- Job: hold the end of a swinging cable loop where it reaches a robot's elbow.
- Datum: the lower of two M6 threads in a flat, upright face of the elbow casting. The second thread is 20 mm above it.
- The face ends 11 mm forward of the threads.
- Cable: sleeved, 31 mm across, running square to the face. It rests on the bracket 68 mm forward of the datum and 38 mm above it, and is tied 24 mm out from the face.
- Load: tugs of up to 100 N any way, millions of times.
- Environment: coolant mist; the bracket is in plain sight.
- Quantity: 1,500 a year.

Millions of tugs make this a fatigue part, so I keep its stress under 100 MPa. A tug square to the face bends the plate at its screws by 100 × 68 = 6,800 N·mm. The net height there is 28.8 mm, which gives 62 MPa in 4.76 mm plate and 153 MPa in 3.04 mm plate. The thicker one it is.

It is cut from S235 by laser, bent once and powder coated, with no tool to pay for. The plate lies on the casting, reaches forward past its edge and rises to a shelf 36 mm wide, which is bent outward. The shelf's top is at the cable's height, so the sleeve lies on a flat. Two 4 × 7 mm slots with an 18 mm bridge take the tie. The corners near the bend and along the lower edge are rounded.

CAD program (FreeCAD, mm):

```python
"""Elbow bracket. x runs forward and z up, and the casting's face looks toward -y; the datum, its lower thread, is at (176, -80, 58)."""

import math
import FreeCAD as App
import Part
from FreeCAD import Vector

X = Vector(1, 0, 0)
Y = Vector(0, 1, 0)
Z = Vector(0, 0, 1)
THICK_PLATE = 4.76
CLEARANCE = {3: 3.4, 4: 4.5, 5: 5.5, 6: 6.6, 8: 9, 10: 11, 12: 13.5, 16: 18}  # ISO 273


def grid(us, vs):
    return [(u, v) for u in us for v in vs]


def oblong(u0, u1, v0, v1, radius=0):
    return [(u0, v0, radius), (u1, v0, radius), (u1, v1, radius), (u0, v1, radius)]


def sketch(corners):
    """The face inside an outline of lines and corner radii."""
    points = [Vector(c[0], c[1], 0) for c in corners]
    ends, edges = [], []
    for k, corner in enumerate(corners):
        point = points[k]
        radius = corner[2] if len(corner) > 2 else 0
        if not radius:
            ends.append((point, None, point))
            continue
        way_in = (point - points[k - 1]).normalize()
        way_out = (points[(k + 1) % len(points)] - point).normalize()
        turn = way_in.getAngle(way_out)
        reach = radius * math.tan(turn / 2)
        middle = point + (way_out - way_in).normalize() * (radius / math.cos(turn / 2) - radius)
        ends.append((point - way_in * reach, middle, point + way_out * reach))
    for k, (start, middle, end) in enumerate(ends):
        edges.append(Part.LineSegment(ends[k - 1][2], start).toShape())
        if middle is not None:
            edges.append(Part.Arc(start, middle, end).toShape())
    return Part.Face(Part.Wire(edges))


def tie_slots(u, v, bridge, width=3):
    """Two slots for a cable tie, with a bridge between them under the cable."""
    offsets = (-bridge / 2 - width, bridge / 2)
    return [oblong(u + k, u + k + width, v - 3.5, v + 3.5, 1) for k in offsets]


ELBOW_FACE = -80
ELBOW_BRACKET_BOLTS = grid([176], (58, 78))
ELBOW_TIE = (244, -104, 96)
BRACKET_EDGE = [(ELBOW_TIE[0] + side * 18, ELBOW_TIE[2] - 2 * THICK_PLATE) for side in (1, -1)]

# The plate on the casting, drawn in (x, z)
plate = sketch([
    (166, 46, 4), (236, 46, 10), (BRACKET_EDGE[0][0], 72, 10), *BRACKET_EDGE,
    (BRACKET_EDGE[1][0], 76, 4), (194, 76, 4), (188, 88, 4), (166, 88, 4),
])
plate.Placement = App.Placement(Vector(0, ELBOW_FACE, 0), App.Rotation(X, 90))
plate = plate.extrude(-Y * THICK_PLATE)
plate = plate.cut([
    Part.makeCylinder(CLEARANCE[6] / 2, THICK_PLATE, Vector(x, ELBOW_FACE, z), -Y)
    for x, z in ELBOW_BRACKET_BOLTS
])

# The bend; its inner radius is one thickness
a, b = [Vector(x, ELBOW_FACE, z) for x, z in BRACKET_EDGE]
through = -Y * THICK_PLATE
hinge = a + through * 2
bend = Part.Face(Part.makePolygon([a, b, b + through, a + through, a])).revolve(hinge, X, 90)

# The flange under the cable, drawn in (x, y)
flange = sketch([
    (b.x, hinge.y), (a.x, hinge.y), (a.x, hinge.y - 24, 4), (b.x, hinge.y - 24, 4),
])
flange.translate(Z * ELBOW_TIE[2])
flange = flange.extrude(-Z * THICK_PLATE)
for window in tie_slots(ELBOW_TIE[0], ELBOW_TIE[1], 18, width=4):
    slot = sketch(window)
    slot.translate(Z * ELBOW_TIE[2])
    flange = flange.cut(slot.extrude(-Z * THICK_PLATE))

bracket = plate.multiFuse([bend, flange]).removeSplitter()

result = bracket
Part.show(result)
```
